- Needed: 1,000 a year, for the rear half of a sealed robot joint. It supports the motor shaft's rear end and houses brake and electronics.
- Datum: the motor housing's inner landing face; distances run rearward.
- Motor housing: 84 mm bore, 4 mm deep, 88 mm outside; eight M3 screws on 77 mm and a dowel. Windings reach 3.5 mm, between 48 and 68 mm diameter.
- Shaft bearing: 42 mm outside, from 1.5 to 8.5 mm, free to slide. A spring behind it bears on the brake.
- Brake: 62 mm across, from 10.5 to 23.4 mm, on three M3 screws on 55 mm.
- Board carrier: 84.9 mm across, landing at 24 mm, four M3 on 78.5 mm.
- Cover: 84.97 mm spigot, outer joint at 42.5 mm, 100 mm outside, six M3 on 92 mm, a dowel, and an O-ring on the spigot.
- Motor leads pass beside the brake with a 12 × 6 mm plug on.
- An M10 × 1 leak-test port is needed at the side.
- Side load 250 N at 41 mm. Splashes outside.

Most neighbours share one axis, so the piece is turned from thick 6061 tube and then milled from both ends and at the port.

An 83.99 mm spigot centres it and carries the O-ring groove. A cross wall, 6 mm thick behind the windings, holds the bearing. Its seat is 42.015 mm, loose enough to let the ring slide under the spring, and a boss of 47 mm extends it forward inside the windings.

Behind the wall the bore steps from 72 mm for the brake to 85 mm for the electronics, and the step is the carrier's shelf. The drum grows to 100 mm, so its 7.5 mm wall can take the cover's blind threads. A 1.5 mm lead-in at 20° eases the cover's O-ring into the bore.

The leads get a 17 × 9 mm window beside the brake, large enough for the plug and a liner. The port has an 18 mm flat for its seal.

The part in CadQuery (millimetres):

```python
"""Rear housing. Flank and drum; the motor's rear bearing floats in its front wall.

z runs rearward, and the brief's datum, the motor housing's landing face, is at z = 55.5 (STACK_END_Z).
"""

import cadquery as cq
from math import cos, radians, sin, tan

SLIP = 0.03                     # of a sliding fit; the bearing's seat is opened by half of it
CLOSE = 0.01                    # off the gauged spigot that centres the piece in the motor housing
SEAM = 0.1                      # between two rims that must not take the screws' load
EDGE = 0.3
LEAD = 0.5
M3_CLEAR = 3.4
M3_CORE = 2.5
WAIST_D = 88
DRUM_D = 100
SPLIT_Z = 59.5
DRUM_Z = 74
COVER_Z = 98
COVER_PCD = 92
COVER_SCREWS = 6
COVER_FIRST = 30
PORT_Z = 85
PORT_ANGLE = 238
PORT_SEAT_R = 49.2
PORT_SEAT_D = 18
PORT_D = 10
GROOVE_W = 1.5
GROOVE_DEPTH = 0.75
COVER_LEAD, COVER_LEAD_ANGLE = 1.5, 20
SEAT_D = 42
REAR_BALL_Z = 57
STATOR_D = 70
STACK_Z = 35.5
STACK = 20
STACK_END_Z = STACK_Z + STACK
SPIGOT_D = 84
SPLIT_GROOVE_Z = 57.5
SPLIT_PCD, SPLIT_SCREWS, SPLIT_SINK_D = 77, 8, 6.5
WALL_Z, WALL_END_Z, BOSS_D, BRAKE_ROOM_D, DRUM_BORE, CARRIER_Z = 60, 66, 47, 72, 85, 79.5
CARRIER_PCD, CARRIER_SCREWS, CARRIER_FIRST = 78.5, 4, 67.5
TAPPED, DRILLED = 8, 10         # depths of the blind M3 holes
DOWEL_D = 2
DOWEL_DEPTH = 4
DOWEL_ROOM = 3
SPLIT_DOWEL_ANGLE = 202.5
COVER_DOWEL_ANGLE = 0
LEAD_ANGLE = 22.5
LEAD_SLOT_R = 35.5
LEAD_SLOT_L = 17
LEAD_SLOT_W = 9
BRAKE_PCD = 55
BRAKE_SCREWS = 3
BRAKE_FIRST = 90


def polar(radius, angle):
    return radius * cos(radians(angle)), radius * sin(radians(angle))


def circle_of(pcd, count, first=0):
    return [polar(pcd / 2, first + 360 * k / count) for k in range(count)]


def contour(corners):
    """Points (radius, z) of a turned contour. A corner is (diameter, z), or (diameter, z, chamfer)."""
    points = []
    for k, (d, z, *broken) in enumerate(corners):
        here = cq.Vector(d / 2, z)
        if not broken:
            points.append((here.x, here.y))
            continue
        for other in (corners[k - 1], corners[(k + 1) % len(corners)]):
            point = here + (cq.Vector(other[0] / 2, other[1]) - here).normalized() * broken[0]
            points.append((point.x, point.y))
    return points


def turned(corners):
    """A turned piece."""
    return cq.Workplane("XZ").polyline(contour(corners)).close().revolve(360, (0, 0, 0), (0, 1, 0))


def band(bore, outside, start, end):
    """A plain ring, or a groove."""
    return turned([(bore, start), (outside, start), (outside, end), (bore, end)])


def drill(places, d, start, end):
    """Flat-bottomed or through holes along z."""
    return cq.Workplane("XY", origin=(0, 0, start)).pushPoints(places).circle(d / 2).extrude(end - start)


def tap_blind(places, face, into, d=3, core=M3_CORE, tapped=TAPPED, drilled=DRILLED):
    """Tapped blind holes: the thread at its major diameter, and the core hole that runs on."""
    return drill(places, d, face, face + into * tapped).union(drill(places, core, face, face + into * drilled))


def lead_slot(start, end):
    """The window by which the motor's leads, with their plugs on, pass the rear housing's wall."""
    return (
        cq.Workplane("XY", origin=(0, 0, start))
        .pushPoints([polar(LEAD_SLOT_R, LEAD_ANGLE)])
        .slot2D(LEAD_SLOT_L, LEAD_SLOT_W, LEAD_ANGLE + 90)
        .extrude(end - start)
    )


SPLIT_HOLES = circle_of(SPLIT_PCD, SPLIT_SCREWS)
BRAKE_HOLES = circle_of(BRAKE_PCD, BRAKE_SCREWS, BRAKE_FIRST)
CARRIER_HOLES = circle_of(CARRIER_PCD, CARRIER_SCREWS, CARRIER_FIRST)
COVER_HOLES = circle_of(COVER_PCD, COVER_SCREWS, COVER_FIRST)
SPLIT_DOWEL = polar(SPLIT_PCD / 2, SPLIT_DOWEL_ANGLE)
COVER_DOWEL = polar(COVER_PCD / 2, COVER_DOWEL_ANGLE)


def radial(radius, z):
    """A plane on the side port's line, facing outward, with its x along the axis."""
    return cq.Plane(origin=(*polar(radius, PORT_ANGLE), z), xDir=(0, 0, 1), normal=(*polar(1, PORT_ANGLE), 0))


DRUM_MOUTH_D = DRUM_BORE + 2 * COVER_LEAD * tan(radians(COVER_LEAD_ANGLE))
REAR_HOUSING = [(SEAT_D + SLIP / 2, REAR_BALL_Z, LEAD), (STATOR_D, REAR_BALL_Z), (STATOR_D, STACK_END_Z, EDGE),
                (SPIGOT_D - CLOSE, STACK_END_Z, LEAD), (SPIGOT_D - CLOSE, SPLIT_Z + SEAM), (WAIST_D, SPLIT_Z + SEAM), (DRUM_D, DRUM_Z),
                (DRUM_D, COVER_Z, LEAD), (DRUM_MOUTH_D, COVER_Z), (DRUM_BORE, COVER_Z - COVER_LEAD), (DRUM_BORE, CARRIER_Z),
                (BRAKE_ROOM_D, CARRIER_Z, EDGE), (BRAKE_ROOM_D, WALL_END_Z), (SEAT_D + SLIP / 2, WALL_END_Z, LEAD)]

result = (
    turned(REAR_HOUSING)
    .cut(band(SPIGOT_D - 2 * GROOVE_DEPTH, SPIGOT_D, SPLIT_GROOVE_Z - GROOVE_W / 2, SPLIT_GROOVE_Z + GROOVE_W / 2))
    .cut(band(BOSS_D, STATOR_D, REAR_BALL_Z, WALL_Z))       # room for the windings
    .cut(drill(SPLIT_HOLES, M3_CLEAR, STACK_END_Z, WALL_END_Z))
    .cut(drill(SPLIT_HOLES, SPLIT_SINK_D, WALL_END_Z, CARRIER_Z))
    .cut(drill(BRAKE_HOLES, 3, WALL_Z, WALL_END_Z))
    .cut(tap_blind(CARRIER_HOLES, CARRIER_Z, -1))
    .cut(tap_blind(COVER_HOLES, COVER_Z, -1))
    .cut(drill([SPLIT_DOWEL], DOWEL_D + SEAM, STACK_END_Z, STACK_END_Z + DOWEL_ROOM))
    .cut(drill([COVER_DOWEL], DOWEL_D, COVER_Z, COVER_Z - DOWEL_DEPTH))
    .cut(lead_slot(STACK_END_Z, CARRIER_Z))
    # port for the leak test
    .cut(cq.Workplane(radial(PORT_SEAT_R, PORT_Z)).circle(PORT_SEAT_D / 2).extrude(2))
    .cut(cq.Workplane(radial(PORT_SEAT_R, PORT_Z)).circle(PORT_D / 2).extrude(-8))
)
```
